On the rear of a moving gantry beam, a drag chain feeds cables to a carriage that travels 1,250 mm. The part wanted here is the shelf for the chain's lower run.

x counts from the beam's middle, y back from its rear face, z up from the shelf's surface.

- Beam: M5 threads at x = ±210 and ±630, z = -18. The rear face ends at z = -35.
- Chain: 73 mm wide, middle at y = 81. Its fixed end takes M5 screws from above at x = 323.5, y = 59 and 103. From there the lower run reaches to x = -780 when the carriage is at its left end. The links stop just past straight, and the upper run spans up to 680 mm without support.
- Leads into the chain, to be tied down: 8 mm at x = 630, y = 39 and x = 490, y = 69; 14 mm at x = 630 and 490, y = 93.
- A 7 mm cable runs the whole length at y = 14, tied at x = 0, ±312 and ±624.
- The carriage's pinion passes above z = 32, up to y = 24.

Chain and leads weigh about 2 kg. The gantry's motors move this part, so keep it light. Yearly need: 500.

The shelf rides on the gantry, so it is 1.5 mm aluminium 5052, laser-cut, folded to a Z and anodised. It weighs 1,320 × 167 × 1.5 × 2.7 × 10⁻⁶ = 0.9 kg; steel would be 2.6 kg.

- **Flange:** it hangs 30 mm down the beam's rear face and takes the four M5 screws.
- **Floor:** it reaches back to y = 124, which is 6.5 mm past the chain. A lip 14 mm high keeps the chain from wandering off, and stiffens the free edge. With 20 N at the chain's middle, the bend sees 20 × 81 / (1,320 × 1.5² / 6) = 3 MPa.
- **Length:** 1,320 mm, 30 mm past the outermost screws and ties. With the carriage at its left end, 780 - 660 = 120 mm of the chain's lower run hangs past the shelf. The chain bears that by itself, as its upper run spans 680 mm.
- **Chain's anchor:** 1.5 mm sheet is too thin for M5 threads, so two 6.4 mm holes take clinch nuts.
- **Ties:** nine pairs of slots, each 6 x 3 mm, hold the leads without clips.

The outline's edges are broken by 0.3 mm, and the slots' too, since ties bear on them.

CAD program (CadQuery, mm):

```python
"""Chain tray. On the beam's rear face (y = 0); the chain lies on z = 0."""

import math
import cadquery as cq

BOTH = (-1, 1)
CLEAR = {2: 2.4, 3: 3.4, 4: 4.5, 5: 5.5, 6: 6.6, 8: 9, 12: 13}  # clearance holes
CLINCH_HOLE = {4: 5.4, 5: 6.4, 6: 8.7}
EDGE_BREAK = 0.3  # on the cut outline of sheet pieces that a hand meets and that are too large to tumble
SHEET_T = 1.5
BAR_W = 40
GANTRY_Y = -190
POST_T = 20
POST_Y = GANTRY_Y + 35
BEAM_Y = POST_Y + (POST_T + BAR_W) / 2
CHAIN_R = 85
CHAIN_PITCH = 46
CHAIN_Y, CHAIN_BEND_X = BEAM_Y + 101, -534
LOWER_LINKS, BEND_LINKS = 17, 7
CHAIN_END_HOLES = [(48, s * 22) for s in BOTH]
COMB_PITCH = 12
GUTTER_X0, GUTTER_X1, GUTTER_W, GUTTER_SCREW_Z = -660, 660, 124, -18
GUTTER_SCREWS = (-630, -210, 210, 630)
CABLE_Y, LEAD_Y, CROSSING_Y = CHAIN_Y - COMB_PITCH, CHAIN_Y + COMB_PITCH, BEAM_Y + 34  # carriage cable, torch lead, left drive's cable
CABLE_TIES, LEAD_TIES, CROSSING_TIES = [(630, CABLE_Y - 30), (490, CABLE_Y)], [(630, LEAD_Y), (490, LEAD_Y)], (624, 312, 0, -312, -624)
GUTTER_TIES = CABLE_TIES + LEAD_TIES + [(x, CROSSING_Y) for x in CROSSING_TIES]

REAR_FACE_Y = BEAM_Y + BAR_W / 2
CHAIN_ANCHOR_X = CHAIN_BEND_X + (LOWER_LINKS + BEND_LINKS / 2) * CHAIN_PITCH - CHAIN_R * math.pi / 2
ANCHOR_SCREWS = [(CHAIN_ANCHOR_X + x, CHAIN_Y + y) for x, y in CHAIN_END_HOLES]

# The bent sheet: inner bend radius t, outer 2 t
t = SHEET_T
tray = (
    cq.Workplane("YZ", origin=(GUTTER_X0, 0, 0))
    .moveTo(GUTTER_W, 14)
    .lineTo(GUTTER_W, t)
    .tangentArcPoint((-t, -t))
    .lineTo(2 * t, 0)
    .tangentArcPoint((-2 * t, -2 * t))
    .lineTo(0, -30)
    .lineTo(t, -30)
    .lineTo(t, -2 * t)
    .tangentArcPoint((t, t))
    .lineTo(GUTTER_W - t, -t)
    .tangentArcPoint((2 * t, 2 * t))
    .lineTo(GUTTER_W + t, 14)
    .close()
    .extrude(GUTTER_X1 - GUTTER_X0)
)

# Chamfers the cut outline on both faces
end_edges = tray.faces("<X or >X").edges("not(<Z or >Z)")
tray = tray.faces("<Z or >Z").edges("|X").add(end_edges).chamfer(EDGE_BREAK)

# Two slots with a bridge between them for each cable tie
slot = cq.Sketch().rect(6, 3).vertices().fillet(1)
slots = (
    cq.Workplane("XY")
    .pushPoints([(x, y - REAR_FACE_Y + s * 5) for x, y in GUTTER_TIES for s in BOTH])
    .placeSketch(slot)
    .extrude(-SHEET_T)
)
tray = tray.cut(slots)
tray = (
    tray.edges(cq.selectors.BoxSelector((-650, 5, -2), (650, 115, 1), boundingbox=True))
    .edges("not |Z")
    .chamfer(EDGE_BREAK)
)

# Screw holes to the beam and clinch nuts for the chain's fixed end
beam_holes = (
    cq.Workplane("XZ", origin=(0, SHEET_T, 0))
    .pushPoints([(x, GUTTER_SCREW_Z) for x in GUTTER_SCREWS])
    .circle(CLEAR[5] / 2)
    .extrude(SHEET_T)
)
anchor_holes = (
    cq.Workplane("XY")
    .pushPoints([(x, y - REAR_FACE_Y) for x, y in ANCHOR_SCREWS])
    .circle(CLINCH_HOLE[5] / 2)
    .extrude(-SHEET_T)
)
tray = tray.cut(beam_holes).cut(anchor_holes)

result = tray
```
